- Job: swinging arm that carries the left front wheel of a 15 kg robot mower. 30,000 a year.
- Datum: middle of the front axle, X forward, Y left, Z up.
- Pivot: 10 mm shaft along X at Y 16, Z 0, in a bush 12 mm outside and 30 long, between cheeks at least 30.6 apart. Swing 9 degrees each way.
- Wheel: fixed 15 mm shaft along Y at Z 0, gripped from Y 86 to 120. A cap closes from below with four M4 screws at X ±12.5, Y 94.5 and 111.5.
- Spring: 24 mm outside, 19.6 inside, seated at (-22.5, 108, 14), its top leaning 20 degrees forward. 34 N at mid-travel.
- The wheel's lead and plug come down through a 10 mm deck hole at Y 44 to the shaft's inner end.
- A 6 mm magnet at (-10.5, 45) faces a sensor above.
- Upper stop at Y 30.5 to 34.5.
- Worst load: the mower's whole weight, 150 N, upward at Y 184.

The arm joins a pivot, a shaft clamp, a spring seat and a cable path at odd angles. Die-casting in A380 gives all of that in one piece, and only the bush's bore and four M4 threads are cut.

The beam is a channel 30 mm wide and about 24 deep, open below. The lead lies inside it, and the opening lets the core draw. A 10.6 x 16 mm slot in the roof admits the plug.

That slot is the beam's weak spot. With 150 N at the wheel it sees 150 x 0.14 = 21 N m, and the two side walls and what is left of the roof take this at roughly 25 to 30 MPa.

The arm's weakest section lies further out, at Y 86, where the deep beam has ended and only the clamp's upper half goes on, 11.7 mm high with the shaft's seat cut out of it. It sees 150 x 0.098 = 14.7 N m on a section modulus of about 290 mm³, which makes about 51 MPa. That is a third of A380's yield of about 160, so the arm holds.

The shaft lies in a half-round seat, so the cap's screws pull it tight. The spring's seat is a tilted cup with a tapered pilot inside the coil. The magnet sits in a shallow pocket. The pivot end is round, so it can swing between its cheeks.

CAD program (OpenSCAD, mm):

```openscad
// Left arm.

$fn = 96;

WHEEL_R = 88;
WHEELBASE = 441;
MAGNET_SEAT = 6.2;
PIVOT_Y = 16;
ARM_MAGNET = [-10.5, 45, 10];
TOWER_TOP = [452, 108, 194];
TOWER_H = 42;
TOWER_LEAN = 20;
SPRING_TOP = 22;
SPRING_LENGTH = 78;
CLAMP_Y = [86, 120];
CLAMP_SCREW_X = 12.5;
CLAMP_SCREW_Y = [94.5, 111.5];
AXLE_CABLE_Y = 44;  // the deck's hole; the wheel's plug passes through deck and arm
LEAD_HOLE = 10;
SHAFT_D = 15;

clamp_screws = [for (s = [1, -1], y = CLAMP_SCREW_Y) [s * CLAMP_SCREW_X, y]];

// The middle of the spring's lower seat.
seat_drop = TOWER_H - SPRING_TOP + SPRING_LENGTH;
seat_x = TOWER_TOP[0] - WHEELBASE - seat_drop * sin(TOWER_LEAN);
seat_y = TOWER_TOP[1];
seat_z = TOWER_TOP[2] - WHEEL_R - seat_drop * cos(TOWER_LEAN);

// A round pin or hole, d across at z0, that narrows toward z1.
module cone(d, z0, z1, draft = 1, at = [0, 0]) {
    length = abs(z1 - z0);
    translate([at[0], at[1], z0])
        rotate([z1 < z0 ? 180 : 0, 0, 0])
            cylinder(h = length, r1 = d / 2, r2 = d / 2 - length * tan(draft));
}

module rod(d, z0, z1, at = [0, 0]) {
    translate([at[0], at[1], z0]) cylinder(h = z1 - z0, d = d);
}

module block(x0, x1, y0, y1, z0, z1) {
    translate([x0, y0, z0]) cube([x1 - x0, y1 - y0, z1 - z0]);
}

// A prism with rounded corners that narrows from z0 toward z1.
module drafted(x0, x1, y0, y1, r, z0, z1, draft = 1) {
    hull()
        for (x = [x0 + r, x1 - r], y = [y0 + r, y1 - r])
            cone(2 * r, z0, z1, draft, [x, y]);
}

// A prism with sharp corners that narrows upward.
module drafted_sharp(x0, x1, y0, y1, z0, z1, draft = 1) {
    inset = (z1 - z0) * tan(draft);
    translate([(x0 + x1) / 2, (y0 + y1) / 2, z0])
        linear_extrude(height = z1 - z0,
                       scale = [1 - 2 * inset / (x1 - x0), 1 - 2 * inset / (y1 - y0)])
            square([x1 - x0, y1 - y0], center = true);
}

module along_y(d, y0, y1) {
    rotate([-90, 0, 0]) rod(d, y0, y1);
}

module along_x(d, x0, x1) {
    rotate([0, 90, 0]) rod(d, x0, x1);
}

// The upper half of a shaft clamp.
module axle_end() {
    y0 = CLAMP_Y[0] - 6;
    y1 = CLAMP_Y[1];
    drafted(-17.5, 17.5, y0, y1, 3, 0, 5, 2);
    intersection() {
        along_y(23.4, y0, y1);
        drafted_sharp(-16, 16, y0 + 0.5, y1 - 0.5, 3, 13, 2);
    }
    for (at = clamp_screws) cone(8.6, 4, 12, 2, at);
}

// The cable channel under a beam, the way up from it, the shaft's seat, and the slot between seat and channel.
module axle_hollows(start) {
    drafted(-11.5, 11.5, start, CLAMP_Y[0] - 4, 3, -13, 8, 2);
    along_y(SHAFT_D, CLAMP_Y[0], CLAMP_Y[1] + 1);
    along_y(9, CLAMP_Y[0] - 7, CLAMP_Y[0] + 1);
    drafted_sharp(-5, 5, CLAMP_Y[0] - 7, CLAMP_Y[0] + 1, -13, 0, 2);
    translate([0, AXLE_CABLE_Y + 2, 0])
        drafted(-(LEAD_HOLE + 0.6) / 2, (LEAD_HOLE + 0.6) / 2, -8, 8, 4.5, 13, 7, 3);
}

// Places children on the spring's lower seat, from the front axle's middle.
module spring_seat() {
    translate([seat_x, seat_y, seat_z]) rotate([0, TOWER_LEAN, 0]) children();
}

module beam() {
    intersection() {
        hull()
            for (x = [-13, 13], y = [PIVOT_Y - 10, CLAMP_Y[0] - 2.5])
                translate([x, y, 0]) {
                    translate([0, 0, -12]) cylinder(h = 12, r1 = 1.6, r2 = 2);
                    cylinder(h = 12, r1 = 2, r2 = 1.6);
                }
        union() {
            translate([0, PIVOT_Y, 0]) along_x(23.8, -16, 16);
            block(-16, 16, PIVOT_Y + 1, 99, -11.8, 11.8);
        }
    }
}

module spring_boss() {
    difference() {
        cone(28, 0, 24, 2, [seat_x, seat_y - 2.5]);
        spring_seat() block(-30, 12, -30, 30, 0, 30);
        block(seat_x + 10, 20, 0, 200, 12, 30);
    }
}

module arm_casting() {
    difference() {
        union() {
            difference() {
                union() {
                    beam();
                    axle_end();
                    spring_boss();
                }
                spring_seat() cone(26, 0, 20, -3);
            }
            // the pin that centres the spring, rooted in the boss
            spring_seat() hull() {
                rod(19, -1, 0);
                cone(19, 0, 4, 40);
            }
        }
        rod(MAGNET_SEAT, ARM_MAGNET[2], 13, ARM_MAGNET);
        axle_hollows(PIVOT_Y + 10);
        // the hollow under the spring's seat
        difference() {
            cone(18, -1, 30, 2, [seat_x - 2, seat_y - 4]);
            spring_seat() block(-40, 40, -40, 40, -4, 60);
        }
    }
}

difference() {
    arm_casting();
    translate([0, PIVOT_Y, 0]) along_x(12, -16, 16);
    for (at = clamp_screws) rod(4, -1, 25, at);
}
```
